This strut holds a pair of wave foils under an unmanned boat's bow. Drag counts.

Datum: the foils' axle; z runs up the strut and y aft. The axle's bushes need a 24 mm bore across the strut at the datum, in tubes welded to both sides. On the axle, inside the strut, works a crank: its hub is 35 mm across and 18 mm wide, and its arm, 10 mm thick, sweeps 22 mm each way, fore and aft. Above it hangs a 22 mm spring on a long rod. They are fitted from the foot. At the top the strut sits between plates 36.2 mm apart, on 12 mm screws at y -12, z 945 and y 12, z 865. A fixed blade 10 mm thick is held behind it by 5 mm pins at y 51, z 250, 430 and 610.

The strut leans 6° forward toward its head. A 5 mm pin, level in the boat, locks the crank to the axle; it is pressed in from aft, against an anvil that reaches in from ahead. Two 6 mm cross pins stop the crank at 35° either way. A zinc anode sits on the port side, on M5 screws at y 0, z 95 and 155. An M4 screw at y -29.5 holds a cap on the head, at z 975, and another a toe on the foot, at z -21.

Each foil lifts with up to 250 N, 313 mm out, sometimes on one side only; together they push forward with up to 287 N. Sea water; ten a year.

The strut is a streamlined tube with a long inner way, the same from end to end. Extrusion gives nose, way and trailing slot in one section, where milling would mean boring a metre deep. 6063 extrudes cleanly and anodises well.

The section is 96 mm long and 36 mm thick, with flat sides for the plates and tubes. The way is 48 x 24 mm, which clears crank and spring. A 10.5 mm slot in the tail takes the blade, held by cross pins.

Lift on one side bends the strut sideways with 250 x 313 = 78 N m. Counting only the two 6 mm side walls over 24 mm, that is 21 MPa, and under 30 at the screw holes. Thrust adds about 287 x 865 / 25,000 mm³ = 10 MPa near the top. Welding softens the metal to perhaps 65 MPa, which still serves.

The bush bore and bolt holes are reamed after welding, which would pull them out of line.

The part in CadQuery (millimetres):

```python
"""Bow strut."""

import math
import cadquery as cq

PITCH = 0.7  # M4
BOW_RAKE = 6
STRUT_T, STRUT_NOSE, STRUT_TAIL, STRUT_TAIL_T = 36, -36, 60, 16.4  # section, from the axle
STRUT_FLAT = (-12, 14)
SPRING_WAY = (48, 24)  # the void for crank and spring
SLOT_W = 10.5
SLOT_ROOT = 29
STRUT_FOOT = -21
BOW_HEAD = 975
BOW_STRUT_BOLTS = ((-12, 945), (12, 865))  # y, z from the axle
FITTED_D = 12
NOSE_SCREW, TANG_PIN = -29.5, 51  # y from the axle
BLADE_PINS = (250, 430, 610)
ANODE_Z = 125
ANODE_PITCH = 60
BUSH_D = 24
CRANK_ARM = 17
CRANK_R = 23
BOW_PIN = 5
ANVIL_WAY = 10  # an anvil reaches through the strut's nose and backs the crank's hub while its pin is pressed
FOIL_RANGE, STOP_D = 35, 6


def polar(radius, degrees):
    return radius * math.cos(math.radians(degrees)), radius * math.sin(math.radians(degrees))


def drill_point(d):
    return d / 2 / math.tan(math.radians(59))


def blind_hole(d, depth):
    """A blind threaded hole along z, plain at its major diameter, with its core drilled deeper."""
    r = d / 2
    core, deep = r - PITCH / 2, depth + 3 * PITCH
    profile = [(0, 0), (r, 0), (r, depth), (core, depth), (core, deep), (0, deep + drill_point(2 * core))]
    return cq.Workplane("XZ").polyline(profile).close().revolve(360, (0, 0), (0, 1))


def strut_body(length):
    """The extrusion: an elliptic nose, two flats for cheeks and bushes, and a tapering, slotted tail."""
    t, tail, (front, back) = STRUT_T / 2, STRUT_TAIL_T / 2, STRUT_FLAT
    # the tail's arcs leave the flats tangentially
    dx, dy = t - tail, STRUT_TAIL - back
    radius = (dx**2 + dy**2) / (2 * dx)
    half = math.asin(dy / radius) / 2
    mid_x, mid_y = t - radius * (1 - math.cos(half)), back + radius * math.sin(half)

    foot = cq.Workplane("XY", origin=(0, 0, STRUT_FOOT))
    outline = (
        foot.moveTo(-t, front)
        .ellipseArc(t, front - STRUT_NOSE, 180, 360)
        .lineTo(t, back)
        .threePointArc((mid_x, mid_y), (tail, STRUT_TAIL))
        .lineTo(-tail, STRUT_TAIL)
        .threePointArc((-mid_x, mid_y), (-t, back))
        .close()
        .extrude(length)
    )
    spring_way = foot.slot2D(*SPRING_WAY, 90).extrude(length)
    tail_slot = foot.center(0, STRUT_TAIL).slot2D(2 * (STRUT_TAIL - SLOT_ROOT), SLOT_W, 90).extrude(length)
    return outline.cut(spring_way).cut(tail_slot).edges("|Z").edges(">Y").fillet(1)


STOP_ANGLE = FOIL_RANGE + math.degrees(math.asin((CRANK_ARM + STOP_D) / 2 / CRANK_R))
STOP_PINS = [polar(CRANK_R, 90 + s * STOP_ANGLE) for s in (1, -1)]  # y, z
ANODE_SCREWS = [ANODE_Z + s * ANODE_PITCH / 2 for s in (-1, 1)]

part = strut_body(BOW_HEAD - STRUT_FOOT)

# holes across the strut
crossing = [
    ([(0, 0)], BUSH_D),
    (STOP_PINS, STOP_D),
    (BOW_STRUT_BOLTS, FITTED_D),
    ([(TANG_PIN, z) for z in BLADE_PINS], 5),
]
for points, d in crossing:
    part = part.cut(cq.Workplane("YZ").pushPoints(points).circle(d / 2).extrude(STRUT_T / 2, both=True))

# the crank's pin is pressed in from aft, and driven out from ahead
aft = cq.Workplane(cq.Plane(origin=(0, 0, 0), xDir=(1, 0, 0), normal=(0, *polar(1, -BOW_RAKE))))
part = part.cut(aft.workplane(offset=SLOT_ROOT + 2).circle((BOW_PIN + 0.8) / 2).extrude(-9.5))
part = part.cut(aft.workplane(offset=STRUT_NOSE - 1).circle(ANVIL_WAY / 2).extrude(16))

# anode screws, through one wall
part = part.cut(
    cq.Workplane("YZ", origin=(SPRING_WAY[1] / 2, 0, 0))
    .pushPoints([(0, z) for z in ANODE_SCREWS])
    .circle(5 / 2)
    .extrude((STRUT_T - SPRING_WAY[1]) / 2)
)

# nose screws, in the foot and the head
nose_screw = blind_hole(4, 10)
part = part.cut(nose_screw.translate((0, NOSE_SCREW, STRUT_FOOT)))
part = part.cut(nose_screw.rotate((0, 0, 0), (1, 0, 0), 180).translate((0, NOSE_SCREW, BOW_HEAD)))

result = part
```
